A small computer stands against the inside of a plastic box wall, and its processor is cooled by a heat sink outside. I need the part that sets the distance between board and sink, four per boat and eight a year.

Zero is the wall's inner face. The board lies 10 mm inboard. The wall is 2 mm thick with a 5.3 mm hole at each of the four places. Outside it a sponge seal is squeezed to 2 mm, and then comes the sink's face. The thermal pad works at 1.5 mm, so the plastic wall must not affect the board-to-sink distance. The sponge pushes the wall inward and something has to stop it at zero.

M2.5 screws enter from both ends, 4.5 mm deep from the board and 6 from the sink.

The distance from board to sink is 10 + 2 + 2 = 14 mm, and one piece of metal should span all of it. Then the screws clamp metal between board and sink, and creep in the plastic can't open the thermal gap.

A 5 mm spigot, 4 mm long, passes through the wall's 5.3 mm hole and the sponge and seats on the sink. Its tip has a 0.3 mm chamfer to find the hole. Inboard the body is hexagonal, 8 mm across flats, and its shoulder is the stop for the wall, overlapping the hole by 1.35 mm at the flats when centred, and still by 1.2 mm with the spigot against the hole's side. The last 3 mm under the board is turned down to 5.5 mm.

I use C360 brass hexagon bar: it taps cleanly at M2.5 and needs no milling for the flats. It's sawn, then turned, drilled and tapped from each end. The screws take up 10.5 of the 14 mm, so they don't meet.

The part in FreeCAD (millimetres):

```python
"""Computer spacer. Its shoulder lies on the wall's inner face at z = 0."""

import math

import FreeCAD as App
import Part
from FreeCAD import Vector

box_wall = 2
computer_spacer = 10
sponge_gap = 2
spacer_flats = 8
spacer_neck = (5.5, 3)
spigot_d = 5
spigot_edge = 0.3
sink_gap = sponge_gap + box_wall + computer_spacer


def disc(d, z0, z1):
    return Part.makeCylinder(d / 2, z1 - z0, Vector(0, 0, z0))


def hexagon(flats, z0, z1):
    r = flats / 2 / math.cos(math.radians(30))
    points = [
        Vector(r * math.cos(math.radians(a)), r * math.sin(math.radians(a)), z0)
        for a in range(0, 360, 60)
    ]
    outline = Part.makePolygon(points + points[:1])
    return Part.Face(outline).extrude(Vector(0, 0, z1 - z0))


neck_z = computer_spacer - spacer_neck[1]
spigot_z = computer_spacer - sink_gap
spacer = hexagon(spacer_flats, 0, neck_z).multiFuse([
    disc(spacer_neck[0], neck_z, computer_spacer),
    disc(spigot_d, spigot_z, 0),
]).removeSplitter()
spigot_end = [e for e in spacer.Edges if abs(e.CenterOfMass.z - spigot_z) < 0.01]
spacer = spacer.makeChamfer(spigot_edge, spigot_end)
spacer = spacer.cut(disc(2.5, spigot_z, computer_spacer))  # M2.5

result = spacer
Part.show(result)
```
